- Job: corner post of a robot's pedestal, 660 mm square outside and 720 high. Four posts carry everything above.
- Heights from the floor: the post stands on a foot plate at 15 mm and ends under a top plate at 700 mm, which has a 6 mm vent over the post's middle.
- Horizontal rails, 100 wide and 80 high, butt against its two inner faces at 15 to 95 mm and at 620 to 700 mm. Each rail has a 6 mm vent in its underside.
- Its outer faces are flush with the 660 mm square.
- Load: 21 kN down. If the robot hits its waist stop, also 10 kN sideways at the upper rails, along the pedestal's diagonal.
- The pedestal is welded and painted, and stands in a dusty hall.
- 600 a year.

The side force runs along the diagonal, so the post needs equal stiffness both ways: a square tube. 100 mm matches the rails' width, so their sides lie flush. With its 10 mm corners the post's face is flat for only 80 mm: the rails' side walls stand clear of it, by 1.3 mm at their inside and 10 mm at their outside, and the weld must fill that groove.

With a 5 mm wall, the 525 mm between the rails bends under 7.1 kN in each direction. That is 7.1 × 0.525 / 2 = 1.9 kN m about each axis, or some 65 MPa at the corner. The 21 kN add 11 MPa. S235 is ample.

The tube is sawn square to 685 mm, the distance between the two plates, so neither end needs shaping. One 6 mm hole goes through a single wall, 645 mm from the lower end. That is the middle of the upper rail, so hot air can escape into the rail, and out through the rail's own vent, while the ends are welded.

The part in CadQuery (millimetres):

```python
"""Leg. x runs up the post from its lower end, 15 mm above the floor; +z looks toward the rails on one of its inner faces."""

import cadquery as cq

PEDESTAL_HIGH = 720
TOP_THICK = 20
LEG, LEG_WALL, LEG_CORNER, RAIL_HIGH, VENT = 100, 5, 10, 80, 6
FOOT_THICK = 15
LEG_LONG = PEDESTAL_HIGH - TOP_THICK - FOOT_THICK


def rounded_bar_along_x(wide, corner, long):
    return cq.Workplane("YZ").rect(wide, wide).extrude(long).edges("|X").fillet(corner)


leg = rounded_bar_along_x(LEG, LEG_CORNER, LEG_LONG).cut(
    rounded_bar_along_x(LEG - 2 * LEG_WALL, LEG_CORNER - LEG_WALL, LEG_LONG)
)

vent = (
    cq.Workplane("XY", origin=(LEG_LONG - RAIL_HIGH / 2, 0, LEG / 2))
    .circle(VENT / 2)
    .extrude(-LEG_WALL)
)
leg = leg.cut(vent)  # vents into the cross rail

result = leg
```
